This is the open shell that carries a flat coil of heating cable in a cabinet heater. Sizes are in mm from the far end, the middle line and the underside.

- Closed by covers to 870 x 360, lying at height 22.79; the far one laps the end wall with 1.21 sheet.
- Cover rivets, 3 mm: x 435, 796 and 816, y +-172; far wall, y +-172, height 11.4.
- Rests 6 below its underside at x 21 and 781, y +-160, on flat faces, some with an M5 nut beneath.
- Side brackets: 3 mm rivets at the same x, height 18.3.
- Box carrier underneath: 3 mm rivets at x 815 and 856, y +-50 and +-150. It brings a 150 N pull at x 935.
- Box-end wall: M6 earth bolt at y -160 and an 11.5 cable hole at y -140, height 11.4.
- Clip for that cable, on the floor: 3 mm rivet at x 836, y -70.
- Air rises through the cover's fields of 18 mm holes.
- Ten cable holders are located by 3 mm pins.
- Salt air; 600 a year.

The air holes decide the process. There are 418 in the floor, all 18 mm, so a turret punch with standard tools suits 600 a year without a press die. I use 1.52 mm 316L for the salt air, folded on a brake and passivated.

The floor repeats the cover's fields, and a row of 11.5 mm holes in each wall lets air in from the sides. Four bosses are pressed down 6 mm, with 11 mm flat tips and 6 mm holes, so the same tray can stand on a plate or take M5 screws.

The side walls end in lips 6.5 mm wide, which stiffen them and support the cover. Wider tabs reach 13 mm in where the rivets go. The far end wall stops at 21.5 mm, below the bend of the lapping cover.

The box's pull arrives at one end, so the two corner seams there are welded and the end wall works together with the sides.

The part in FreeCAD (millimetres):

```python
"""Tray. The two corner seams at the box end are welded, so the end wall takes the box's load into the sides."""

import FreeCAD as App
import Part
from FreeCAD import Vector
from math import sqrt

THIN = 1.21
MEDIUM = 1.52
CORNER_GAP, RELIEF, RELIEF_W = 0.2, 0.8, 2
PANEL_L, PANEL_W, PANEL_H = 870, 360, 24
BOSS_D, BOSS_H, BOSS_HOLE = 11, 6, 6  # a tray stands on them, on the cabinet or on the brackets
TRAY_T, WALL_H = MEDIUM, PANEL_H - THIN
FIELD_X, GRID, FACE_HOLE = 401, 15, 18
FIELD_HALF, SIDE_FIELD = 400, 122.5
VENT_D, VENT_PITCH, VENT_Z = 11.5, 20, 11.4
SIDE_VENTS = [PANEL_L / 2 + i * VENT_PITCH for i in range(-21, 22)]
END_VENTS = [i * VENT_PITCH for i in range(-8, 9)]
EARTH_Y = END_VENTS[0]
EARTH_HOLE = 6.4
FIX_X, BOSS_Y = (FIELD_X - 380, FIELD_X + 380), 160
BOSSES = [(x, s * BOSS_Y) for x in FIX_X for s in (-1, 1)]
SEAM_X = 806
FAR_WALL_H = 21.5
LIP_L, TAB_L, TAB_W = 6.5, 13, 12  # lips stiffen the side walls, tabs take the covers' rivets
LIPS = ((405, 718, LIP_L), (SEAM_X, 32, TAB_L))  # middle, length and reach
RIVET_HOLE = 3.1
RIVET_Y = 172
SEAM_RIVET = 10
HEAD_HOLE = 3.8  # under the carrier rivets' heads, with play to line up with the carrier's holes
COVER_RIVETS = [(x, s * RIVET_Y) for x in (PANEL_L / 2, SEAM_X - SEAM_RIVET) for s in (-1, 1)]
STRIP_RIVETS = [(SEAM_X + SEAM_RIVET, s * RIVET_Y) for s in (-1, 1)]
CABLE_W = 6
TURNS, TURN_PITCH, OUTER_TURN, STRAIGHT = 10, 14, 164, 220
OUTER_R = 110
R_STEP = 9
SPLICE_X = 825
SADDLE_Y = (20, 85)
SPLICE_W = 14
CLIP_Y = -70
CLIP_REACH = 11
PILOT_X = 8  # pins through two holes place each comb on the tray for spot welding
COMB_X = (-179, -69, 69, 179)
CROSS_SLOTS = [s * (OUTER_TURN - TURN_PITCH * (k + 0.25)) for s in (-1, 1) for k in range(TURNS)]
ARC_INSET = 1 - 1 / sqrt(2)
CORNER_SLOTS = [k * sqrt(2) * (TURN_PITCH - R_STEP * ARC_INSET) for k in range(TURNS)]
BRACKET_RIVET_Z = 18.3
CARRIER_RIVETS = [(x, s * y) for x in (815, 856) for y in (50, 150) for s in (-1, 1)]
CLIP_RIVET = (SPLICE_X + CLIP_REACH, CLIP_Y)
X, Y, Z = Vector(1, 0, 0), Vector(0, 1, 0), Vector(0, 0, 1)


def face_holes():
    """Twelve fields of staggered holes, mirrored about both middle lines."""
    grid = [(i, j) for i in range(14) for j in range(12) if (i + j) % 2 == 0]
    quarter = [(FIELD_HALF - i * GRID, j) for i, j in grid
               if (0 < i < 10 and i + j <= 10) or (i + j >= 14 and j >= 2)]
    quarter += [(SIDE_FIELD + (i - 3) * GRID, j) for i, j in grid if 1 <= i <= 5 and j >= 2]
    quarter += [((i - 1) * GRID, j) for i in range(1, 5) for j in range(2, 12) if (i + j) % 2]
    return sorted({(FIELD_X + sx * x, sy * j * GRID) for x, j in quarter for sx in (-1, 1) for sy in (-1, 1)})


def spiral():
    """Corners of the cable's turns, from the outside in: x, y, bend radius and quadrant."""
    corners = []
    for n in range(4 * TURNS - 2):
        sx, sy = ((-1, 1), (-1, -1), (1, -1), (1, 1))[n % 4]
        before, after = (OUTER_TURN - m * TURN_PITCH / 4 for m in (n, n + 1))
        x, y = (before, after) if n % 2 else (after, before)
        corners.append((FIELD_X + sx * (STRAIGHT + x), sy * y, OUTER_R - n // 4 * R_STEP, sx, sy))
    return corners


def box(length, width, height, x=0, y=0, z=0):
    """A box standing on z, with its middle at x, y."""
    return Part.makeBox(length, width, height, Vector(x - length / 2, y - width / 2, z))


def drills(diameter, depth, starts, axis=Z):
    return [Part.makeCylinder(diameter / 2, depth, Vector(*start), axis) for start in starts]


def folded(t, x, reach):
    """Section of a lip bent inwards from the side wall."""
    side, bend_y, bend_z = PANEL_W / 2, PANEL_W / 2 - 2 * t, WALL_H - 2 * t

    def bend(r):
        return (Vector(x, bend_y + r, bend_z),
                Vector(x, bend_y + r / sqrt(2), bend_z + r / sqrt(2)),
                Vector(x, bend_y, bend_z + r))

    outer, inner = bend(2 * t), bend(t)
    foot_out, foot_in = Vector(x, side, root), Vector(x, side - t, root)
    end_out, end_in = Vector(x, side - reach, WALL_H), Vector(x, side - reach, WALL_H - t)
    curves = [Part.LineSegment(foot_out, outer[0]), Part.Arc(*outer), Part.LineSegment(outer[2], end_out),
              Part.LineSegment(end_out, end_in),
              Part.LineSegment(end_in, inner[2]), Part.Arc(*reversed(inner)), Part.LineSegment(inner[0], foot_in),
              Part.LineSegment(foot_in, foot_out)]
    return Part.Face(Part.Wire([c.toShape() for c in curves]))


def pan(length, width, height, t, relief):
    """A floor with four folded walls, lapped corner seams and corner reliefs."""
    part = box(length, width, height)
    part = part.makeFillet(2 * t, [e for e in part.Edges if e.CenterOfMass.z < 0.01])
    room = box(length - 2 * t, width - 2 * t, height, z=t)
    room = room.makeFillet(t, [e for e in room.Edges if e.CenterOfMass.z < t + 0.01])
    part = part.cut(room)
    corners = [(sx, sy) for sx in (-1, 1) for sy in (-1, 1)]
    part = part.cut([box(t, CORNER_GAP, height, sx * (length - t) / 2, sy * (width - 2 * t - CORNER_GAP) / 2)
                     for sx, sy in corners])
    notch = 2 * (2 * t + relief)
    return part.cut([box(notch, notch, notch, sx * length / 2, sy * width / 2, -notch / 2) for sx, sy in corners])


def pilots(slots, width, x=PILOT_X):
    return [(x, min(slots) - width / 2), (x, max(slots) + width / 2)]


def place(x, y, angle):
    return App.Placement(Vector(x, y, 0), App.Rotation(Z, angle))


CORNER_COMBS = [place(x - sx * r * ARC_INSET, y - sy * r * ARC_INSET, 225 + 90 * n)
                for n, (x, y, r, sx, sy) in enumerate(spiral()[:4])]
CROSS_COMBS = [place(FIELD_X + x, TURN_PITCH / 4, 180 * n) for n, x in enumerate(COMB_X)]
SADDLES = [place(SPLICE_X, y, 90) for y in SADDLE_Y]
TRAY_PILOTS = [tuple(spot.multVec(Vector(x, y, 0)))[:2]
               for spots, holes in ((CROSS_COMBS, pilots(CROSS_SLOTS, CABLE_W, 0)), (SADDLES, pilots([0], SPLICE_W)),
                                    (CORNER_COMBS, pilots(CORNER_SLOTS, CABLE_W)))
               for spot in spots for x, y in holes]

root, top = WALL_H - 2 * TRAY_T - RELIEF, WALL_H - TRAY_T / 2

tray = pan(PANEL_L - THIN, PANEL_W, WALL_H, TRAY_T, RELIEF).translated(Vector((PANEL_L + THIN) / 2, 0, 0))
tray = tray.cut(box(2 * TRAY_T, PANEL_W, WALL_H, THIN, 0, FAR_WALL_H))
tray = tray.cut([box(width + 2 * RELIEF_W, PANEL_W, WALL_H, x, 0, root) for x, width, reach in LIPS])

added = []
for x, width, reach in LIPS:
    lip = folded(TRAY_T, x - width / 2, reach).extrude(Vector(width, 0, 0))
    added += [lip, lip.mirror(Vector(0, 0, 0), Y)]
added += [box(TAB_W, TAB_L - LIP_L, TRAY_T, PANEL_L / 2, s * (PANEL_W - LIP_L - TAB_L) / 2, top - TRAY_T / 2)
          for s in (-1, 1)]
added += [Part.makeCone(BOSS_D / 2, BOSS_D / 2 + BOSS_H, BOSS_H, Vector(x, y, -BOSS_H)) for x, y in BOSSES]
tray = tray.fuse(added).removeSplitter()

tray = tray.cut(drills(RIVET_HOLE, TRAY_T, [(x, y, WALL_H - TRAY_T) for x, y in COVER_RIVETS + STRIP_RIVETS]))
tray = tray.cut([Part.makeCone(BOSS_D / 2, BOSS_D / 2 + BOSS_H, BOSS_H, Vector(x, y, TRAY_T - BOSS_H))
                 for x, y in BOSSES])
tray = tray.cut(drills(BOSS_HOLE, BOSS_H, [(x, y, -BOSS_H) for x, y in BOSSES]))

# the floor repeats the cover's fields
tray = tray.cut(drills(FACE_HOLE, TRAY_T, [(x, y, 0) for x, y in face_holes()])
                + drills(HEAD_HOLE, TRAY_T, [(x, y, 0) for x, y in CARRIER_RIVETS])
                + drills(RIVET_HOLE, TRAY_T, [(x, y, 0) for x, y in [CLIP_RIVET] + TRAY_PILOTS]))

# side walls
tray = tray.cut(drills(VENT_D, PANEL_W, [(x, -PANEL_W / 2, VENT_Z) for x in SIDE_VENTS], Y)
                + drills(RIVET_HOLE, PANEL_W, [(x, -PANEL_W / 2, BRACKET_RIVET_Z) for x in FIX_X], Y))

# end walls
tray = tray.cut(drills(VENT_D, 2 * TRAY_T, [(0, y, VENT_Z) for y in END_VENTS], X)
                + drills(RIVET_HOLE, 2 * TRAY_T, [(0, y, VENT_Z) for y in (-RIVET_Y, RIVET_Y)], X)
                + drills(VENT_D, TRAY_T, [(PANEL_L - TRAY_T, y, VENT_Z) for y in END_VENTS[1:]], X)
                + drills(EARTH_HOLE, TRAY_T, [(PANEL_L - TRAY_T, EARTH_Y, VENT_Z)], X))

result = tray
Part.show(result)
```
